A carrier's side wall has an opening of 440 × 470 mm with 6 mm corner radii, through which fitters reach the equipment behind, and this panel closes it against dust and against hands without tools. It lies on a frame 14 mm inside the wall's outer face, with M8 threads at (±204, ±219) mm from the middle. The 8 mm high heads of its socket screws may not stand out past the wall, as loads and people pass close by; 40 a year.

Depth settles the thickness. Of the 14 mm between frame and wall face, the screw heads take 8, so the panel may be 6 mm at most. At 3 mm the heads end 3 mm inside the wall, and the panel weighs under 5 kg, which one fitter can hold while starting a screw.

It is a flat sheet of DC01, 436 × 466 mm, with 2 mm of gap all round and the opening's own 6 mm radius at the corners. The frame behind supports its whole edge, so it needs no folds or ribs. The screws stand over 400 mm apart, too far to press bare sheet dust-tight onto a welded frame, so the panel is bedded on the frame in a thin film of non-setting sealant, which isn't drawn.

Four 9 mm holes leave room for the scatter of a welded frame. Laser cutting and powder coating are the only steps.

The model, in FreeCAD:

```python
"""Service panel."""

import FreeCAD as App
import Part
from FreeCAD import Vector

SERVICE = (-1390, 343, 440, 470)
PANEL_T = 3
PANEL_GAP = 2
PANEL_SCREW_IN = 16
CLEAR = {3: 3.4, 4: 4.5, 5: 5.5, 6: 6.6, 8: 9, 10: 11, 12: 13.5, 16: 17.5, 20: 22}


def corners(dx, dy, about=(0, 0)):
    return [(about[0] + x, about[1] + y) for x in (-dx, dx) for y in (-dy, dy)]


def oblong(w, h, t, r):
    box = Part.makeBox(w, h, t, Vector(-w / 2, -h / 2, 0))
    upright = [
        e for e in box.Edges
        if abs(e.Vertexes[0].X - e.Vertexes[-1].X) < 1e-6
        and abs(e.Vertexes[0].Y - e.Vertexes[-1].Y) < 1e-6
    ]
    return box.makeFillet(r, upright)


def plate(body, t, *holes):
    """A flat piece with through holes, each (diameter, places)."""
    for d, at in holes:
        body = body.cut([Part.makeCylinder(d / 2, t, Vector(x, y, 0)) for x, y in at])
    return body


def panel_holes(fitting):
    return corners(fitting[2] / 2 - PANEL_SCREW_IN, fitting[3] / 2 - PANEL_SCREW_IN)


def panel(fitting, *holes):
    body = oblong(fitting[2] - 2 * PANEL_GAP, fitting[3] - 2 * PANEL_GAP, PANEL_T, 6)
    return plate(body, PANEL_T, (CLEAR[8], panel_holes(fitting)), *holes)


result = panel(SERVICE)
Part.show(result)
```
